This carrier holds a mower's blade motor and slides up and down with it through the floor of a sealed chassis. Heights in mm from a datum 3 below the motor's seating face; x and y from the blade axis.

- Motor: 50 across, 58 long, shaft down; spigot 18 × 2, four M4 holes on a circle of 36; its screws come from below, each on a bonded sealing washer 7.2 across
- Lip seal 8 × 16 × 5 on the shaft; the blade hub turns below −7
- Blade guard under it, on three screws on a circle of 62
- Floor opening 81 across; bellows neck with 76.2 bore, 7 long, ending at 87
- Two 8 mm guide rods at (±46, −50), with bushes 10 outside, 21 long under a flange that seats at 97
- Travel 60: at its lower end the sleeves round the bushes land with their feet, at 75, on posts of the chassis; at its upper end the bushes' flanges, at 98, meet a fixed frame
- Lift nut at (0, −68), seated at 91: body 10.2, two screws 16 apart
- Position magnet 6 × 3 at (0, 65), facing down
- The lift pushes with up to 300 N
- Wet grass below, dry above
- 10,000 a year

Seal and motor have to share one axis, or the lip wears on one side. So a single core pin forms the spigot's seat in the 3 mm floor and the seal's seat in the short boss under it.

The body is a pot, 75 across at the foot and 77 at the top, which passes the 81 mm opening. Inside it is wider than the motor needs. That leaves room for three 9 mm bosses beside the motor, and the guard's screws end blind in them, so no water gets in there.

At the top a flange reaches out to rods, nut and magnet. The nut's 300 N acts 68 mm off the axis, which calls for a stiff plastic: glass-filled nylon, 4 mm thick there. The sleeves for the guide bushes are cored and then reamed, because the slide depends on them.

Below the flange a bead 0.8 high stops the bellows' neck from slipping off. Two side cores form the groove behind it.

The part in CadQuery (millimetres):

```python
"""Cup. Carries the blade motor; z = 0 is the underside of its floor."""

import math
import cadquery as cq

WALL = 2.5  # side wall of the pot
CHASSIS_WALL = 3
REAMED = 0.03  # a reamed seat lies this much under its nominal size
GLUE_GAP = 0.15
MAGNET_D, MAGNET_T = 6, 3
BIG, SMALL = (3.9, 8, 3.1, 4.4), (2.9, 6, 2.35, 3.4)
MOTOR_PCD = 36
MOTOR_SPIGOT, SPINDLE_SEAL_D, SPINDLE_SEAL_Z = 18, 16, -4.5
CUP_H = 91
CUP_FLANGE = 4
CUP_R = 37.4
GUARD_PCD = 62
SLEEVE, GUIDE_BUSH, LEAD_IN = (75, 97), (10, 21), 0.5  # on the cup; outside and length of the bush in each sleeve, under its 1 mm flange
WELL_R = 40.5
WELL_COLLAR = 7
BEAD = 0.8
BEAD_L = 2.2
CUFFS = (WELL_R + CHASSIS_WALL - 0.2, CUP_R + 0.7)  # inner radii of the bellows' two necks, on the collar round the floor opening and on the cup
GUIDE_ROD = (46, -50)
SCREW_Y = -68
NUT_PITCH = 16
HOME_Y = 65


def lean(length, degrees):
    return abs(length) * math.tan(math.radians(degrees))


def both(points):
    """The points and their mirror images across the middle plane."""
    return [(side * x, y) for x, y in points for side in (-1, 1)]


def circle_of(count, radius, start=0):
    return [(radius * math.cos(a), radius * math.sin(a)) for a in (math.radians(start + 360 * k / count) for k in range(count))]


def peg(d, z0, z1, spots=((0, 0),), draft=0.6):
    """Round bosses or core pins at the spots, d across at z0, that narrow by their draft toward z1."""
    cone = cq.Solid.makeCone(
        d / 2, d / 2 - lean(z1 - z0, draft), abs(z1 - z0), cq.Vector(0, 0, z0), cq.Vector(0, 0, z1 - z0)
    )
    return cq.Workplane("XY").pushPoints(list(spots)).eachpoint(cone)


def lead_in(d, z, way, spots=((0, 0),)):
    """The chamfer at the mouth z of a bore that runs up (way 1) or down (way -1)."""
    return peg(d + 2 * LEAD_IN, z, z + 2 * LEAD_IN * way, spots, 45)


def turned(*profile):
    """The (r, z) outline revolved about z."""
    return cq.Workplane("XZ").polyline(profile).close().revolve(360, (0, 0, 0), (0, 1, 0))


def bead(r, z, high):
    """A bead round a wall of radius r, from z upward."""
    return turned((r - 1, z), (r, z), (r + high, z + high), (r + high, z + BEAD_L - high), (r, z + BEAD_L), (r - 1, z + BEAD_L))


under, rods, nut_screws = CUP_H - CUP_FLANGE, both([GUIDE_ROD]), both([(NUT_PITCH / 2, SCREW_Y)])
guard_screws, seal, pilot = circle_of(3, GUARD_PCD / 2, 90), SPINDLE_SEAL_D / 2, MOTOR_SPIGOT / 2 + 0.05
home = [(0, HOME_Y)]

# A plate that wraps the spots.
arm = (
    cq.Workplane("XY", origin=(0, 0, under))
    .polyline([rods[0], (-8, SCREW_Y), (8, SCREW_Y), rods[1], (30, 0), (-30, 0)])
    .close()
    .offset2D(8.5)
    .extrude(CUP_FLANGE, taper=1)
)
block = (
    cq.Workplane("XY", origin=(0, HOME_Y - 14, under))
    .sketch()
    .rect(14, 40)
    .vertices()
    .fillet(6)
    .finalize()
    .extrude(CUP_FLANGE, taper=1)
)

cup = (
    turned((0, -6), (11.4, -6), (11.5, 0), (CUP_R - 1.5, 0), (CUP_R, 1.5), (CUP_R + lean(under, 0.6), under), (0, under))
    .union(peg(92, under, CUP_H, draft=1))
    .union(bead(CUFFS[1] + 0.1, under - WELL_COLLAR, BEAD))
    .union(arm)
    .union(block)
)
for end in SLEEVE:
    cup = cup.union(peg(14.4, end, under, rods, -0.6))
cup = (
    cup.union(peg(SMALL[1], CUP_H - 9, under, nut_screws, -0.6))
    .union(peg(10, under - MAGNET_T, under, home, -1))
    .cut(peg(2 * (CUP_R - WALL), CHASSIS_WALL, CUP_H, draft=-0.6))
    .union(peg(9, 16, 1, guard_screws, -0.6))
)

# one core forms the seats of the lip seal and of the motor's spigot
core = turned(
    (0, -6),
    (6.1, -6),
    (6, SPINDLE_SEAL_Z),
    (seal, SPINDLE_SEAL_Z),
    (seal, 0.4),
    (seal + 0.3, 0.9),
    (pilot, 0.9),
    (pilot, CHASSIS_WALL - 0.8),
    (pilot + 0.8, CHASSIS_WALL),
    (0, CHASSIS_WALL),
)
guide_bores = (
    cq.Workplane("XY", origin=(0, 0, SLEEVE[0]))
    .pushPoints(rods)
    .circle((GUIDE_BUSH[0] - REAMED) / 2)
    .extrude(SLEEVE[1] - SLEEVE[0])
)

result = (
    cup.cut(core)
    .cut(peg(MAGNET_D + GLUE_GAP, under - MAGNET_T, under, home))
    .cut(peg(10.6, CUP_H, CUP_H - 10, [(0, SCREW_Y)]))
    .cut(guide_bores)
    .cut(lead_in(GUIDE_BUSH[0], SLEEVE[1], -1, rods))
    .cut(peg(SMALL[2] + 0.1, CUP_H, CUP_H - 9, nut_screws, 0.5))
    .cut(peg(BIG[2] + 0.15, 0, 14.2, guard_screws, 0.5))
    .cut(peg(4.4, CHASSIS_WALL, 0, circle_of(4, MOTOR_PCD / 2, 45)))
)
```
